Design the walls of a power module's case, open above and below, which hold liquid gel until it cures. Take the centre of the metal base's top face as datum. The base is 124 × 60 mm, with 6 mm sockets 1 mm deep at (35, −24.2), (0, ±24.2) and (−35, 24.2), each with an M3 thread; a 0.8 mm adhesive layer seals the joint. M6 screws with 12 mm washers sit at (±56, ±24), and live straps inside reach y = ±25.5 and x = 59.1. The lid seats at z = 30.5 and is glued on before the gel is run in, up to z = 33.75. At x = 70 an M10 nut, 16 mm across flats, lies under a 27 mm wide strap whose underside is at z = 39; its bolt takes 12 Nm and reaches z = 22. At the other end, a keyed plug meets two 2.8 × 0.8 mm tabs, 6 mm apart, at z = 22.5, which adhesive seals into the wall before the gel is run in. Plastic must be V-0; 20,000 a year.

Pocket, plug bay and walls in one piece call for injection moulding. V-0 PBT with 30% glass gives the flame rating and stiffness.

The outside narrows downward at 1°, so the cavity draws off from below, and a slide forms the plug shroud. Main walls are 2 mm. The corners are scalloped to pass the washers.

Four 5.7 mm feet enter the sockets and set the 0.8 mm seal gap. Inner ledges 2.5 mm thick carry them. At 12 Nm the farthest foot takes 12,000 × 42.6 / 4,792 = 107 N.

The nut hangs outside the base, so a bracket with a 25° underside carries it. Its pocket is 16.4 mm across flats and 8.8 mm deep, with a closed bolt well below. Coring from beneath keeps the bracket from becoming a solid lump. In the plug bay, a 1.5 mm rib admits the plug one way only.

The part in CadQuery (millimetres):

```python
"""Housing. z = 0 is the underside of the 10 mm base, 10 mm below the brief's datum."""

import cadquery as cq
from math import cos, radians, sin, tan

BASE_L, BASE_W, BASE_T = 124, 60, 10
WALL = 2
DRAFT = 1
SEAL_T = 0.8
FOOT_X, FOOT_Y, FOOT_D = 35, 24.2, 5.7  # four feet place the housing, take the terminals' torque and set the seal's thickness
SOCKET_DEPTH = 1
LEDGE_T, LEDGE_REACH, LEDGE_TIP, LEDGE_ROOT = 2.5, 3.1, 5, 12  # a ledge inside the wall carries each foot
FOOT_HOLE = 3.5
SCALLOP, SCALLOP_R = 12.2, 5  # passes an ISO 7089 M6 washer
FOOT_Z = BASE_T + SEAL_T
RIM_Z = 40.5
FOOT_INSET = (RIM_Z - FOOT_Z) * tan(radians(DRAFT))
INSIDE_R = 0.7
BRACKET_X, BRACKET_Z, BRACKET_SLOPE, BRACKET_R = 82, 31, 25, 10
ANVIL_W = 26.4
ANVIL_R = 2.2
CHEEK_LEAN = 0.5
SHROUD_X, SHROUD_W, SHROUD_H, SHROUD_Z = -68, 29, 13, 32.5
BAY_X, BAY_W, BAY_H = -57, 13, 8  # room for a two-pole trigger plug
KEY_Y, KEY_W, KEY_H = -4.5, 1.2, 1.5  # a rib over the gate's tab lets the plug in one way only
PIER_X, PIER_W = -54.5, 18  # the hollow pier behind it
STRAP_T = 3
AC_W = 27
TOP_Z = 52
SEAT_Z = TOP_Z - STRAP_T
AC_X = 70
NUT_AF = 16
NUT_Z = 40.2
POCKET_AF = 16.4
WELL_D = 11
WELL_WALL = 1.5
TAB_W = 2.8
TAB_T = 0.8
TAB_PITCH = 6
TAB_PLAY = 0.15
TAB_TAIL = 6.5
FEET = [(FOOT_X, -FOOT_Y), (0, -FOOT_Y), (0, FOOT_Y), (-FOOT_X, FOOT_Y)]  # clear of the rising straps
UNDERSIDE = cq.Plane(
    origin=(BRACKET_X, 0, BRACKET_Z),
    xDir=(0, 1, 0),
    normal=(-sin(radians(BRACKET_SLOPE)), 0, cos(radians(BRACKET_SLOPE))),
)  # of the bracket


def rounded_polygon(*corners):
    """A sketch from corners (x, y) or (x, y, radius)."""
    face = cq.Sketch().polygon([corner[:2] for corner in corners + corners[:1]])
    for x, y, radius in (corner for corner in corners if len(corner) == 3):
        face = face.vertices(cq.selectors.NearestToPointSelector((x, y, 0))).fillet(radius).reset()
    return face


def band(start, end, width):
    """A rectangle along x, centred on y = 0."""
    return rounded_polygon((start, -width / 2), (end, -width / 2), (end, width / 2), (start, width / 2))


def case_outline(inset=0, *rounding):
    """The case at its seam, with corners scalloped for the fixing screws."""
    x, y = BASE_L / 2 - inset, BASE_W / 2 - inset
    u, v, r = x - SCALLOP, y - SCALLOP, SCALLOP_R + inset
    return rounded_polygon(
        (x, -v, *rounding), (x, v, *rounding), (u, v, r),
        (u, y, *rounding), (-u, y, *rounding), (-u, v, r),
        (-x, v, *rounding), (-x, -v, *rounding), (-u, -v, r),
        (-u, -y, *rounding), (u, -y, *rounding), (u, -v, r),
    )


def inside_outline():
    """The inside of the case at its seam, with rounded corners."""
    return case_outline(WALL, INSIDE_R + FOOT_INSET)


def rising(outline, bottom, top, taper=DRAFT):
    """A drafted prism that narrows from its bottom upward."""
    return cq.Workplane("XY", origin=(0, 0, bottom)).placeSketch(outline).extrude(top - bottom, taper=taper)


def hanging(outline, top, bottom, taper=DRAFT):
    """A drafted prism that narrows from its top downward."""
    return rising(outline, 0, top - bottom, taper).mirror("XY", (0, 0, top / 2))


def below_underside(offset=0):
    """All that lies below the bracket's underside, or below a plane offset from it."""
    return cq.Workplane(UNDERSIDE).workplane(offset=offset).rect(2 * BASE_L, 2 * BASE_L).extrude(-BASE_L)


def housing_room():
    # The inside of the housing, less the pier that carries the control tabs and the ledges of the feet
    tip, root = FOOT_Y - LEDGE_REACH, BASE_W / 2 - WALL
    room = hanging(inside_outline(), RIM_Z, FOOT_Z)
    room = room.cut(rising(band(-BASE_L / 2, PIER_X, PIER_W), FOOT_Z, SHROUD_Z + BAY_H / 2 + WALL))
    outline = rounded_polygon((-LEDGE_TIP / 2, tip, WALL), (LEDGE_TIP / 2, tip, WALL), (LEDGE_ROOT / 2, root), (-LEDGE_ROOT / 2, root))
    ledge = rising(outline, FOOT_Z, FOOT_Z + LEDGE_T)
    for x, y in FEET:
        room = room.cut(ledge.rotate((0, 0, 0), (0, 0, 1), 0 if y > 0 else 180).translate((x, 0, 0)))
    return room


def bracket_well():
    # Room for the tip of terminal 1's bolt
    outline = cq.Sketch().push([(AC_X, 0)]).rect(NUT_AF, WELL_D).reset().vertices().fillet(WALL).reset()
    return hanging(outline, NUT_Z, FOOT_Z).cut(below_underside(WALL))


def bracket_coring():
    # One side of the bracket is hollowed from below, up past the nut pocket's slanted flats
    near, far = BASE_L / 2, BRACKET_X - WALL
    inner, outer, step = WELL_D / 2 + WELL_WALL, AC_W / 2 - WELL_WALL, 0.4
    outline = rounded_polygon((near, inner, INSIDE_R), (far, inner, INSIDE_R), (far, outer, INSIDE_R), (near, outer, INSIDE_R))
    coring = rising(outline, FOOT_Z, NUT_Z - WALL, DRAFT / 2)
    near, far, inner, outer = near + step, far - step, inner + step, outer - step
    for outline in (
        rounded_polygon((near, inner, INSIDE_R), (AC_X, outer, INSIDE_R), (near, outer, INSIDE_R)),
        rounded_polygon((far, inner, INSIDE_R), (far, outer, INSIDE_R), (AC_X - WALL, outer, INSIDE_R)),
    ):
        coring = coring.union(rising(outline, NUT_Z - WALL, SEAT_Z - WALL, DRAFT / 2))
    return coring


end = BASE_L / 2
# Bracket under terminal 1, with the rounded edge that the strap is folded over
housing = hanging(band(end - WALL, BRACKET_X, AC_W), SEAT_Z, FOOT_Z).cut(below_underside())
housing = housing.cut(
    cq.Workplane("XZ")
    .polyline([(0, RIM_Z), (end, RIM_Z), (end + CHEEK_LEAN, SEAT_Z), (0, SEAT_Z)])
    .close()
    .extrude(AC_W, both=True)
)
housing = housing.union(rising(band(end - WALL, AC_X, ANVIL_W), RIM_Z, SEAT_Z))
housing = housing.faces(">Z").edges("<X").fillet(ANVIL_R)
# Walls
housing = housing.union(hanging(case_outline(), RIM_Z, FOOT_Z))
root = (end, 0, BRACKET_Z - (BRACKET_X - end) * tan(radians(BRACKET_SLOPE)))
housing = housing.edges(cq.selectors.NearestToPointSelector(root)).fillet(BRACKET_R)
housing = housing.cut(housing_room())
# Feet and their screw holes
feet = cq.Workplane("XY", origin=(0, 0, BASE_T - SOCKET_DEPTH)).pushPoints(FEET)
housing = housing.union(feet.circle(FOOT_D / 2).extrude(SOCKET_DEPTH + SEAL_T))
housing = housing.cut(feet.circle(FOOT_HOLE / 2).extrude(SOCKET_DEPTH + SEAL_T + LEDGE_T))
# Plug shroud
housing = housing.union(
    cq.Workplane(cq.Plane(origin=(WALL / 2 - end, 0, SHROUD_Z), xDir=(0, 1, 0), normal=(-1, 0, 0)))
    .rect(SHROUD_W, SHROUD_H)
    .extrude(WALL / 2 - end - SHROUD_X, taper=DRAFT)
)
# Its mouth, the keyed plug bay, the tab slots and the coring of the pier
mouth = cq.Plane(origin=(SHROUD_X, 0, SHROUD_Z), xDir=(0, 1, 0), normal=(1, 0, 0))
opening = cq.Sketch().rect(SHROUD_W - 2 * WALL, SHROUD_H - 2 * WALL).vertices().fillet(INSIDE_R).reset()
housing = housing.cut(cq.Workplane(mouth).placeSketch(opening).extrude(-end - SHROUD_X, taper=DRAFT))
bay_depth = BAY_X - SHROUD_X
key_growth = 2 * bay_depth * tan(radians(DRAFT))  # the key widens from the mouth to the bay's floor
key = (
    cq.Workplane(cq.Plane(origin=(BAY_X, KEY_Y, SHROUD_Z + BAY_H / 2), xDir=(0, 1, 0), normal=(-1, 0, 0)))
    .rect(KEY_W + key_growth, 2 * KEY_H + key_growth)
    .extrude(bay_depth, taper=DRAFT)
)
bay = cq.Sketch().rect(BAY_W, BAY_H).vertices().fillet(INSIDE_R).reset()
housing = housing.cut(cq.Workplane(mouth).placeSketch(bay).extrude(bay_depth, taper=DRAFT).cut(key))
housing = housing.cut(
    cq.Workplane(mouth)
    .pushPoints([(-TAB_PITCH / 2, 0), (TAB_PITCH / 2, 0)])
    .rect(TAB_T + TAB_PLAY, TAB_W + TAB_PLAY)
    .extrude(BAY_X + TAB_TAIL - SHROUD_X)
)
housing = housing.cut(
    rising(band(WALL + FOOT_INSET - end, PIER_X - WALL, PIER_W - 2 * WALL), FOOT_Z, SHROUD_Z - BAY_H / 2 - WALL)
)
# Nut pocket, bolt well and the coring of the bracket from below
pocket_r = POCKET_AF / 2 / cos(radians(30))
pocket = rounded_polygon(
    *[(AC_X + pocket_r * cos(radians(a)), pocket_r * sin(radians(a))) for a in range(30, 390, 60)]
)
housing = housing.cut(hanging(pocket, SEAT_Z, NUT_Z, DRAFT / 2))
housing = housing.cut(bracket_well())
coring = bracket_coring()
housing = housing.cut(coring).cut(coring.mirror("XZ"))

result = housing
```
